A battle rover for children of eight and up should look as if it bares its fangs. Two of these pieces sit side by side on top of its nose.

- From the middle of the underside, two studs lie 4 mm to either side, 4.8 mm across and 1.7 high, and hold the piece.
- Each piece shows two pointed teeth, the outer one visibly taller.
- It shares its row with a neighbour at one end, so it may take 16 × 8 mm of the grid. Nothing limits it upward.
- It carries no working load, but fingers press it on by the teeth, and it meets the floor when the rover rolls over.
- The points must satisfy toy safety rules.
- The teeth should look like real ones, with no dents in their sides. 40,000 a year.

Sink marks decide the inside. A solid tooth 5.5 mm across at its foot would shrink visibly in white ABS. Two pins of the mould's core therefore hollow the teeth from below, 2.6 mm across at the roof and narrowing upward, which leaves walls of 1.3 to 1.7 mm beside them. If both pins ended 3.05 mm above the teeth's feet, the solid tips above them would be up to 3.4 mm thick in the tall tooth and 2.6 mm in the short one, and could still sink. The pins therefore reach 5 mm up the tall tooth and 3.8 mm up the short one, and end 0.8 mm across. The tips are then at most 2.2 mm thick. Being round, they cool from all sides and set about as fast as a flat wall two thirds as thick, here 1.5 mm. So they set along with the walls, and the sides stay free of dents.

The teeth are 7.8 and 6.1 mm high, enough to read as tall and short. Their sides bulge a little and close to a small tip, and they draw straight up out of the mould. Each ends in a flat 0.6 mm across instead of a needle. Whether that passes the sharp-point test is still to be shown. If it doesn't, the flat has to grow.

The base is an ordinary 3.2 mm plate, 15.8 × 7.8 mm. Its walls and a 3.22 mm pin between the studs grip by 0.01 mm a side, so it presses on and pulls off by hand.

The part in build123d (millimetres):

```python
"""Tooth plate. A 1 x 2 plate with a tall tooth at +x and a short one at -x."""

import math
from build123d import *

PITCH = 8
PLATE = 3.2
GAP = 0.1  # each side face stands back from the grid
STUD_D = 4.8
STUD_EDGE = 0.2
STUD_GRIP = 0.01  # interference a side: a stud holds with a few newtons; these faces are tooled to 0.005, as on all such bricks
ROOF, INSIDE_R, ROOT_R = 1.1, 0.3, 0.4
SEAT = PLATE - ROOF  # straight height of the faces that grip a stud
DRAFT = 0.5
SLOPE = math.tan(math.radians(DRAFT))
UNIT = PITCH - 2 * GAP
TUBE_D = PITCH * math.sqrt(2) - STUD_D + 2 * STUD_GRIP
TUBE_BORE = 4.6
UNDER_PIN_D = PITCH - STUD_D + 2 * STUD_GRIP
LEAD_IN = 0.3
FANG_D, FANG_WAIST_D, FANG_TALL, FANG_SHORT, FANG_CORE_D = 5.5, 4.2, 7.8, 6.1, 2.6
FANG_CORE_TALL, FANG_CORE_SHORT, FANG_CORE_TIP_D = 5, 3.8, 0.8  # the core pins reach so far up the teeth that the solid tips don't sink
BASE_RIB_W = 0.7


def spun(*points):
    """A solid of revolution about z from (radius, z) points."""
    with BuildPart() as solid:
        with BuildSketch(Plane.XZ):
            Polygon(*points, align=None)
        revolve(axis=Axis.Z)
    return solid.part


def drafted(length, width, z0, z1, radius=0):
    """A block that narrows upward by the draft."""
    with BuildPart() as solid:
        with BuildSketch(Plane.XY.offset(z0)):
            RectangleRounded(length, width, radius) if radius else Rectangle(length, width)
        extrude(amount=z1 - z0, taper=DRAFT)
    return solid.part


def grid(nx, ny, z=0):
    return [((i - (nx - 1) / 2) * PITCH, (j - (ny - 1) / 2) * PITCH, z) for i in range(nx) for j in range(ny)]


def clutch(height, tube):
    """The tube or pin between studs under a brick: straight where it grips, drafted above."""
    r, bore = (TUBE_D if tube else UNDER_PIN_D) / 2, TUBE_BORE / 2 * tube
    upper = [(r + 2 * SLOPE * (height - SEAT), height)] if height > SEAT else []
    return spun((bore, 0), (r - STUD_EDGE, 0), (r, STUD_EDGE), (r, SEAT), *upper, (bore - 2 * SLOPE * height * tube, height))


def underside(nx, ny, height, radius=2 * INSIDE_R, rib=0):
    """The room under a brick, whose walls, tubes and pins grip the studs below. With rib, the walls stand back so far and grip by ribs."""
    length, width = ((n - 1) * PITCH + STUD_D - 2 * STUD_GRIP + 2 * rib for n in (nx, ny))
    depth = max(round(height - ROOF, 3), SEAT)
    upper = drafted(length, width, SEAT, depth, radius) if depth > SEAT else None
    grip = clutch(depth, ny > 1)
    with BuildPart() as room:
        with BuildSketch():
            RectangleRounded(length, width, radius)
        extrude(amount=SEAT)
        if upper:
            add(upper)
        fillet(room.edges().group_by(Axis.Z)[-1], INSIDE_R)
        with Locations(*grid(nx - 1, max(ny - 1, 1))):
            add(grip, mode=Mode.SUBTRACT)
        if upper and ny > 1:
            fillet([edge for face in room.faces().group_by(Axis.Z)[-1] for edge in face.edges() if edge.is_closed], ROOT_R)
        if rib:
            with BuildSketch():
                with GridLocations(PITCH, width, nx, 2):
                    Rectangle(BASE_RIB_W, 2 * rib)
                with GridLocations(length, PITCH, 2, ny):
                    Rectangle(2 * rib, BASE_RIB_W)
            extrude(amount=depth, mode=Mode.SUBTRACT)
    return room.part


def fang(height):
    with BuildPart() as solid:
        with BuildSketch(Plane.XZ):
            with BuildLine():
                ThreePointArc((FANG_D / 2, 0), (FANG_WAIST_D / 2, height / 2), (LEAD_IN, height))
                Polyline((LEAD_IN, height), (0, height), (0, 0), (FANG_D / 2, 0))
            make_face()
        revolve(axis=Axis.Z)
    return solid.part


body, room = drafted(2 * PITCH - 2 * GAP, UNIT, 0, PLATE), underside(2, 1, PLATE)
teeth = [fang(FANG_SHORT), fang(FANG_TALL)]
cores = [spun((0, SEAT), (FANG_CORE_D / 2, SEAT), (FANG_CORE_TIP_D / 2, PLATE + reach), (0, PLATE + reach)) for reach in (FANG_CORE_SHORT, FANG_CORE_TALL)]
with BuildPart() as piece:
    add(body)
    add(room, mode=Mode.SUBTRACT)
    for spot, tooth in zip(grid(2, 1, PLATE), teeth):
        with Locations(spot):
            add(tooth)
    for spot, core in zip(grid(2, 1), cores):
        with Locations(spot):
            add(core, mode=Mode.SUBTRACT)

result = piece.part
```
